- Cross tie at the top of a lift truck's fixed outer mast. It keeps the two rails parallel and stops one from moving ahead of the other.
- It is welded between two upright side plates, 25 mm thick, whose inner faces are 744 mm apart.
- The next tie sits about 570 mm lower.
- Load: on a sloping floor the raised stages push the rail tops sideways with about 5 kN. An off-centre pallet also twists the tie.
- Hoses on the moving stage pass 70 mm ahead of the tie's centre line and must never touch it.
- The frame is painted after welding and used indoors.
- Yearly need: 200.

Twist rules out a flat bar or an open section, so the tie is a closed square tube: 100 × 100 mm with a 10 mm wall, in S355. It is sawn to 744 mm to fit between the plates.

Sideways push bends it where it meets them. Taking half the distance to the next tie, 5 kN × 0.57 m / 2 = 1.4 kNm. Even set on edge, the tube has a section modulus of about 70 cm³, so the stress is near 20 MPa. The size serves stiffness, not strength.

The outer corners have a 16 mm radius. Even if the tube is set on edge its corner reaches only 64 mm from the centre, inside the 70 mm that the hoses leave; a sharp corner would reach 71.

Welding closes both ends, so one 5.5 mm hole in a wall lets the trapped air out when the frame is heated.

The part in CadQuery (millimetres):

```python
"""Top beam."""

import cadquery as cq

OUTER_X = 372
BEAM_WALL = 10
BEAM_R = 16
TOP_BEAM = 100

size = TOP_BEAM
inner = size - 2 * BEAM_WALL

bore = cq.Workplane("XY").box(inner, inner, 2 * OUTER_X).edges("|Z").fillet(BEAM_R - BEAM_WALL)
hole = cq.Workplane("YZ", origin=(-size / 2, 0, 0)).circle(5.5 / 2).extrude(11)

result = (
    cq.Workplane("XY")
    .box(size, size, 2 * OUTER_X)
    .edges("|Z")
    .fillet(BEAM_R)
    .cut(bore)
    .cut(hole)
)
```
